The chamber's pump opening ends in an ISO-K320 flange, but the elbow that leads to the pump is a smaller tube. We need the piece that joins them, leak-tight at 2 × 10⁻⁷ mbar.

On the chamber side it meets a flange of 370 mm outside diameter. Between the two lies a standard centring ring, 317.7 mm across its lip, with an O-ring. Eight standard double claws grip behind both rims. On the other side, on the same axis, comes a stainless tube, 203 mm outside and 197 mm inside; do not narrow that passage.

The pump stack hangs from the elbow. Its weight is estimated at 75 kg, and it acts 178 mm behind the joint's face. Air presses on the outside with 0.1 MPa. The shop has lathes and a clean welding bay. Quantity: 20 a year.

The step from 318 to 197 mm could be a cone, but a flat flange does it in one piece and takes no length. It is turned from a ring of stainless 304 plate, which welds cleanly to the stainless tube.

The rim follows ISO-K320: 370 mm across and 17 mm thick, with a groove in the back for the claws' teeth. In front, a recess of 318 mm, 4.5 mm deep, takes the centring ring. Behind, a socket of 203.2 mm, 4 mm deep, centres the tube for welding. The bore is 197 mm, flush with the tube's inside.

Behind the recess 12.5 mm of metal remains. Take a strip of it 1 mm wide, from the recess's edge to the tube, 57.5 mm long. Air bends it with about 460 N·mm and the pump's weight adds 230, which gives 6 × 690 / 12.5² = 26 MPa. Stainless 304 carries that easily.

The model, in OpenSCAD:

```openscad
// Reducing flange.

$fn = 360;

ISO_K_320 = [370, 17, 318];  // ISO 1609: outside, thickness, recess
ELBOW_D = 203;
ELBOW_WALL = 3;

eps = 0.01;


// ISO-K flange with its front face on z = 0, a claw groove and a socket for the tube behind.
module iso_flange(size, tube_d, wall) {
    d = size[0];
    t = size[1];
    recess = size[2];
    bore = tube_d / 2 - wall;
    socket = tube_d / 2 + 0.1;

    rotate_extrude()
        difference() {
            // Blank with a rounded rim
            offset(r = 0.5, $fn = 32)
                offset(delta = -0.5)
                    translate([bore - 1, -t])
                        square([d / 2 - bore + 1, t]);

            // Bore
            translate([bore - 2, -t - eps])
                square([2, t + 2 * eps]);

            // Recess in the front face
            translate([bore - 2, -4.5])
                square([recess / 2 - bore + 2, 4.5 + eps]);

            // Socket for the tube
            translate([bore - 2, -t - eps])
                square([socket - bore + 2, 4 + eps]);

            // Claw groove
            translate([d / 2 - 7.5, -t - eps])
                square([5, 2 + eps]);
        }
}


module reducing_flange() {
    iso_flange(ISO_K_320, ELBOW_D, ELBOW_WALL);
}

reducing_flange();
```
